A prosthetic gripper is squeezed shut by hand and held by a ratchet. The ratchet moves in clicks of 2.5 degrees, which is 3.3 mm at the work, so something must stay compressed between clicks. This part does that, and also grips the work.

Datum: pivot axis, y toward the tips, mm.
- Its seat in the nylon jaw runs (-4, 45.3), (21.5, 41.7), (22, 61.5), (20.6, 80), (17.2, 96.7), (14.6, 103.8), and is open toward the work.
- Two round sockets, 4.8 across, open from the seat at (23.2, 49) and (22, 80).
- Steel plates 21.5 apart cover the seat's edge on both sides.
- The opposite jaw's hollow is deepest at (-24.5, 73); teeth stand 1.3 out of it.
- Work: round handles of 25 to 35, pressed with 150 N, and odd shapes.
- Wet and dirty; make 100 a year.

A solid block of rubber this deep would hardly give under a hand's squeeze. I mould a lattice in 90 Shore A: five windows pass right through and leave slanting struts that bend. At y = 71 the cushion is about 25 mm deep, but the 12 mm at its back are solid and hardly give, so one 3.3 mm click uses a quarter of the 13 mm in front. How much of the 150 N remains after the ratchet settles needs a test.

The face comes forward from x = 0 at the root to x = -4, and is flat there from y = 62 to y = 87. A face hollowed to x = 7 near y = 82 would help the other jaw to centre a handle, but it would be too hollow for the thin ones: with the tips shut it would stand 29 mm from the other jaw's teeth at y = 73, and a 25 mm handle would lie there loose by 4 mm. At x = -4 the gap is 19 mm, which presses that handle in by almost 6 mm and leaves the centring to the other jaw. The windows lie 3 to 4 mm behind the face. Near the nylon they would have 12 to 14 mm of solid rubber in front of them, which would hardly give; so the solid rubber lies at the back. Eleven fine ribs of 0.6 mm radius on the flat of the face add bite.

Two round bulbs fill the jaw's sockets. Their necks are about 3.7 mm wide against 4.8 mm for the bulbs, so work that drags on the face does not easily pull them out, and the glue is not alone.

Windows, ribs and bulbs all run across the jaw, so the mould opens in one direction.

The part in CadQuery (millimetres):

```python
"""Jaw cushion."""

import cadquery as cq

WASHER_T = 0.5
GRIP_HALF = 10  # half the thickness of the body
JAW_PLAY = 0.25  # between each jaw plate and its thrust washer
TIP_X = -2  # the jaws meet here
TIP_FACE = (103, 108)  # from, to
JAW_BACK = [(25.5, 106.5), (36, 58), (40, 24), (29, 6.5), (15, 4)]
JAW_FACE = [(0, 15), (0, 46), (-4, 62), (-4, 87), (TIP_X, TIP_FACE[0])]  # so far forward that it presses a handle of 25
JAW_RIBS = (11, 0.6)  # count, radius
JAW_WINDOWS = [  # close behind the face, so that it gives
    [(1, 100), (7, 102), (7.5, 95)], [(0.5, 96.5), (6, 92.5), (8, 79.5), (0, 91.5)], [(0, 87), (7.5, 76.5), (11, 63), (0, 81.5)],
    [(0, 75), (12, 59.5), (16, 51), (1, 59)], [(1, 56.3), (17, 47.8), (17.5, 43.5), (4, 45.5)]]
CUSHION_SEAT = [(-6, 45.3), (-4, 45.3), (21.5, 41.7), (22, 61.5), (20.6, 80), (17.2, 96.7), (14.6, 103.8), (-6, 103.8)]  # under the jaw plates; its open side runs on past the face and its ribs
CUSHION_KEYS, CUSHION_KEY_R = [(23.2, 49), (22, 80)], 2.4

JAW_HALF = GRIP_HALF + WASHER_T + JAW_PLAY


def jaw_blank():
    """The moving jaw and its cushion as one."""
    jaw = (
        cq.Workplane("XY")
        .polyline([(TIP_X, TIP_FACE[1]), *JAW_BACK, *JAW_FACE])
        .close()
        .extrude(JAW_HALF, both=True)
        .faces("|Z")
        .edges()
        .filter(lambda e: e.Length() > 15 and e.Center().x < 1)
        .chamfer(1)
    )
    (x, low), (_, high) = JAW_FACE[2:4]  # the flat that presses the handle
    ribs = (
        cq.Workplane("XY")
        .pushPoints([(x, low + (high - low) * (k + 0.5) / JAW_RIBS[0]) for k in range(JAW_RIBS[0])])
        .circle(JAW_RIBS[1])
        .extrude(JAW_HALF - 1.5, both=True)
    )
    jaw = jaw.union(ribs)
    for window in JAW_WINDOWS:
        jaw = jaw.cut(
            cq.Workplane("XY").polyline(window).close().extrude(JAW_HALF, both=True).edges("|Z").fillet(0.8)
        )
    return jaw


def cushion_seat():
    keys = cq.Workplane("XY").pushPoints(CUSHION_KEYS).circle(CUSHION_KEY_R).extrude(JAW_HALF, both=True)
    return cq.Workplane("XY").polyline(CUSHION_SEAT).close().extrude(JAW_HALF, both=True).union(keys)


def make_jaw_cushion():
    """The lattice of the moving jaw, in 90 Shore A rubber: it shapes itself to the work, and is the spring that the ratchet keeps pressed."""
    return jaw_blank().intersect(cushion_seat())


result = make_jaw_cushion()
```
